Design the tray that carries a transfer switch's drive; 3,000 yearly. Datum: its front face, midway between the breakers, level with their swing arms' axis; x, y, and z forward, in mm.

- Housing walls: inner faces at y 94 and −88, joined permanently. Breakers leave 166 across.
- Arm shafts: journals 9.9, along x at y 0, z 29, one each side.
- Main shaft: y 3. Its pinion, 52 across, lies on the front and is pushed 5 back by hand.
- Sliders: each has two pins of 9.8 at x ±48, 64 apart, and travels ±37.7 along y; the tray guides and stops them.
- Interlock bolts: 3 × 14, along z at (±59.5, −24). Misuse loads one of them with 938 N along y.
- Motor shaft: 8, at y −49.5.
- Motor plate: 16 behind, held at (±34, 42) and (±34, −73).
- Bracket: M4 screws at (±11, 62) and (±11, −56).
- Cables: bushing for a 12 hole at (0, 78); M4 tie screw at (5, −73).

Everything in the drive must line up, so one sheet carries sliders, shafts, motor plate and bracket. It is steel DC01, cut by laser, which places all openings in one setting and needs no die for 3,000 a year.

The thickness of 3 mm comes from the interlock: a bolt's edge bears on its slot with 938 / (3 × 3) = 104 MPa, and 2 mm would make it 156. It also gives the M4 threads four turns.

Flanges all round stiffen the plate. Those at top and bottom go 14 mm back and lie on the housing walls for welding. The side ones go forward and rise to lugs, where holes reamed to 10 mm are the arm shafts' bearings, with 6 mm of steel above them. At 162 mm the tray clears each breaker by 2.

Two slots 10 mm wide guide the sliders' pins, and their ends stop the travel. The middle hole is 54 mm, so the 52 mm pinion can pass into it when the shaft is pushed. Powder coating follows welding, with the bearings, guide slots and M4 threads masked: a coat of 0.08 mm a side would narrow the bearings to 9.84 mm, and the journals are 9.9.

The part in build123d (millimetres):

```python
"""Mechanism base."""

from math import atan2, cos, degrees, radians, sin
from build123d import *

def polar(radius, angle, origin=(0, 0)):
    return (origin[0] + radius * cos(radians(angle)), origin[1] + radius * sin(radians(angle)))


def heading(start, end):
    return degrees(atan2(end[1] - start[1], end[0] - start[0]))


SHEET = 2
BEND = 2  # inside radius
SIDES = (-1, 1)
DECK = 23
GROMMET_HOLE = 12
BREAKER_SPACING = 316
SWING_Z = 110
JOURNAL = 10
JOURNAL_EYE = 10
SHAFT_Y = 3
HOUSING_W, HOUSING_H = 162, 186
TRAY_Z = 104  # the mechanism base's front face
TRAY_T, TRAY_FLANGE, TRAY_LUG = 3, 14, 80  # it is flanged all round, and the side flanges rise to the arm shafts' bearings
SHAFT_THROW = 90
RACK_MODULE = 2
PINION_TEETH = 24
GEAR_MODULE = 1.5
WHEEL_TEETH = 50
MOTOR_TEETH = 20
PINION_R = RACK_MODULE * PINION_TEETH / 2
STROKE = PINION_R * radians(SHAFT_THROW)
GUIDE_X = 48
GUIDE_PITCH = 64
GUIDE_D = 10
MOTOR_Y = SHAFT_Y - GEAR_MODULE * (WHEEL_TEETH + MOTOR_TEETH) / 2
MOTOR_SHAFT = 8
PLATE_POSTS = [(34 * s, y) for s in SIDES for y in (-73, 42)]
BRACKET_SCREWS = [(11 * sx, SHAFT_Y + 59 * sy) for sx in SIDES for sy in SIDES]
FEELER_X = 66
LOCK_X = 59.5
LOCK_Y = -24
LOCK_W = 14
LOCK_T = 3
LOCK_PLAY = 0.3
LOCK_LEAD_IN = 1
LOCK_SPRING_X = 80
ROD_X = BREAKER_SPACING / 2 - FEELER_X
TIE_REACH = 11
OFF_LANE = -6
OFF_TIE_Y = -73


def outline(points):
    """A polygon of (x, y) corners; a third number rounds that corner."""
    with BuildSketch() as sketch:
        Polygon(*[p[:2] for p in points], align=None)
        for x, y, radius in (p for p in points if len(p) == 3):
            fillet(sketch.vertices().sort_by_distance((x, y, 0))[0], radius)
    return sketch.sketch


def both_sides(points):
    """The corners of a right half, followed by their mirror images."""
    return points + [(-p[0], *p[1:]) for p in reversed(points) if p[0]]


def bent(points, thickness, radius):
    """The section of a bent sheet: one face runs along the points, the metal lies on their left."""
    ways = [heading(a, b) for a, b in zip(points, points[1:])]
    near, far = [points[0]], [polar(thickness, ways[0] + 90, points[0])]
    for corner, before, after in zip(points[1:], ways, ways[1:]):
        turn = (after - before + 180) % 360 - 180
        near.append((*corner, radius + thickness * (turn > 0)))
        far.append((*polar(thickness / cos(radians(turn / 2)), before + turn / 2 + 90, corner), radius + thickness * (turn < 0)))
    return outline([*near, points[-1], polar(thickness, ways[-1] + 90, points[-1]), *reversed(far)])


def pads(places, width, height, radius=0):
    with BuildSketch() as sketch:
        with Locations(*places):
            RectangleRounded(width, height, radius) if radius else Rectangle(width, height)
    return sketch.sketch


def discs(places, diameter):
    with BuildSketch() as sketch:
        with Locations(*places):
            Circle(diameter / 2)
    return sketch.sketch


def across(x, sketch):
    """A sketch of y and z, at x, looking to the right."""
    return (Plane.YZ.offset(x) * sketch).faces()


def along(y, sketch):
    """A sketch of x and z, at y, looking down."""
    return (Plane.XZ.offset(-y) * sketch).faces()


LOCKS, LOCK_POSTS, RODS, ROD_GUIDES = ([(s * x, LOCK_Y) for s in SIDES] for x in (LOCK_X, LOCK_SPRING_X, ROD_X, FEELER_X))
STANDOFF = 7.1  # M4
TRAY_GROMMET, OFF_TIE_SCREW = (0, 78), (OFF_LANE + TIE_REACH, OFF_TIE_Y)
TRAY_THREADS = [*BRACKET_SCREWS, OFF_TIE_SCREW]

end, side, lug, corner = HOUSING_H / 2 - SHEET, HOUSING_W / 2, DECK + SWING_Z - TRAY_Z, TRAY_T + BEND + 1
top, low, high = lug + JOURNAL_EYE + 1, SHAFT_Y - end + corner, SHAFT_Y + end - corner
flange = [(low, BEND), (high, BEND), (high, TRAY_FLANGE, 3), *both_sides([(TRAY_LUG / 2, TRAY_FLANGE, 10), (JOURNAL_EYE, top, JOURNAL_EYE)]), (low, TRAY_FLANGE, 3)]
with BuildPart() as tray:
    extrude(across(0, Pos(SHAFT_Y, 0) * bent([(end, -TRAY_FLANGE), (end, 0), (-end, 0), (-end, -TRAY_FLANGE)], TRAY_T, BEND)), side - corner, both=True)
    extrude(along(high, bent([(-side, TRAY_T), (-side, -TRAY_T), (side, -TRAY_T), (side, TRAY_T)], TRAY_T, BEND)), high - low)
    for x in (-side, side - TRAY_T):
        extrude(across(x, outline(flange) - discs([(0, lug)], JOURNAL)), TRAY_T)
    with BuildSketch():
        with Locations(*[(s * GUIDE_X, 0) for s in SIDES]):
            SlotCenterToCenter(GUIDE_PITCH + 2 * STROKE, GUIDE_D, rotation=90)
        add(pads(LOCKS, LOCK_T + 2 * LOCK_LEAD_IN, LOCK_W + 2 * LOCK_PLAY))
        add(discs([(0, SHAFT_Y)], 2 * (PINION_R + RACK_MODULE + 1)) + discs([(0, MOTOR_Y)], MOTOR_SHAFT + 2))
        add(discs(PLATE_POSTS, STANDOFF) + discs(TRAY_THREADS, 4) + discs([TRAY_GROMMET], GROMMET_HOLE))
    extrude(amount=-TRAY_T, mode=Mode.SUBTRACT)

result = tray.part
```
